When a screwdriver has gone down far enough, an optical switch must see it. Design the part that breaks the beam; 30 a year.

It is fixed to the flat front of the driver's carrier by two M3 screws with 5.6 mm heads, 10 mm apart along the stroke. Zero is midway between them.

- The switch stands still. Its slot is 5 mm wide and runs along the stroke, centred 15 mm to the left. The slot's mouth is 17 mm behind the carrier's front, and its floor 26 mm behind. One of the switch's own screws stands in line with the slot, 8.5 mm above the beam; the top of its head is 23.6 mm behind the carrier's front.
- The carrier's edge is 6 mm to the left of the screws.
- The screwdriver's holder stands out from the carrier's front below this part; its top is 17 mm below zero.
- At the bottom of the stroke the beam lies 12.5 mm below zero. The switch must trip 0.5 mm before that point.
- The depth stop can be set, and this part has to follow; allow 4 mm either way.

It travels 50 mm at up to 300 mm/s and carries no load.

Nothing pulls on this part. It only has to be thin, opaque and stay straight, so it is an L of 1 mm stainless sheet, laser-cut, bent once and tumbled.

- **Blade:** it reaches 23 mm behind the carrier's front, so it stands 6 mm into the slot and stays 3 mm off its floor. It clears the head of the switch's upper screw by only 0.6 mm, so it can't be made longer. At 1 mm thick it has 2 mm to each wall.
- **Width along the stroke:** 26 mm. The lower edge is 13 mm below the screws' middle and meets the beam 0.5 mm before the bottom.
- **Foot:** it reaches 20 mm from the blade's middle and passes over the carrier's edge to the screws.
- **Setting:** each screw needs 3.4 + 2 × 4 = 11.4 mm of slot. At 10 mm pitch the two slots run into each other and form one opening 21.4 mm long. At least 2.3 mm of metal stays round it, and the 5.6 mm heads still bridge the 3.4 mm width. Set fully down, the lower edge is 13 + 4 = 17 mm below zero and just touches the holder: the 4 mm is there, with nothing to spare.

CAD program (build123d, mm):

```python
"""Depth flag.

Zero is on the blade's middle and on the foot's front face, not between the screws: those stand at y = 15.
x runs along the stroke, and the blade points to -z, behind the carrier's front.
"""

from build123d import *

def row(count, pitch, middle=0):
    """Evenly spaced places about a middle."""
    return [middle + (k - (count - 1) / 2) * pitch for k in range(count)]


CUT = Mode.SUBTRACT
CLEAR = {3: 3.4, 4: 4.5, 5: 5.5, 6: 6.6}
FLAG_T = 1
DEPTH_FLAG = (26, 20, 24)
DEPTH_FLAG_HOLES = [(x, 15) for x in row(2, 10)]
DEPTH_SET = 4  # the flag follows the depth screw so far each way


def span(size):
    return size if isinstance(size, tuple) else (-size / 2, size / 2)


def outline_of(plane, corners):
    """A polygon; a corner with a third number is rounded to that radius."""
    with BuildSketch(plane) as outline:
        Polygon(*[corner[:2] for corner in corners], align=None)
        for x, y, radius in (corner for corner in corners if len(corner) == 3):
            fillet(outline.vertices().sort_by_distance((x, y, 0))[0], radius)
    return outline.sketch


def prism(plane, corners, length, mode=Mode.ADD):
    start, end = sorted(span(length))
    extrude(outline_of(plane.offset(start), corners), amount=end - start, dir=plane.z_dir, mode=mode)


def fold(plane, path, thick, length, radius=None):
    """Bent sheet: the path is one of its faces, and the metal lies on the path's left."""
    radius, points = radius or thick, [Vector(p) for p in path]
    normals = [Vector(0, 0, 1).cross(b - a).normalized() for a, b in zip(points, points[1:])]
    near, far = [], []
    for point, before, after in zip(points, [normals[0], *normals], [*normals, normals[-1]]):
        other, turn = point + (before + after) * (thick / (1 + before.dot(after))), before.cross(after).Z
        near.append((point.X, point.Y, radius + thick * (turn > 0))[:3 if turn else 2])
        far.append((other.X, other.Y, radius + thick * (turn < 0))[:3 if turn else 2])
    prism(plane, near + far[::-1], length)


def slots(length, width, middles, z, turn=0, mode=CUT):
    with BuildSketch(Plane.XY.offset(z[0])) as outline:
        with Locations(*middles):
            SlotOverall(length, width, rotation=turn)
    extrude(outline.sketch, amount=z[1] - z[0], mode=mode)


def flag_sheet(wide, foot, blade):
    fold(Plane.YZ, [(foot, 0), (-FLAG_T / 2, 0), (-FLAG_T / 2, -blade)], FLAG_T, wide)


with BuildPart() as flag:
    flag_sheet(*DEPTH_FLAG)
    slots(CLEAR[3] + 2 * DEPTH_SET, CLEAR[3], DEPTH_FLAG_HOLES, (-FLAG_T, 0))  # it is set with the depth screw

result = flag.part
```
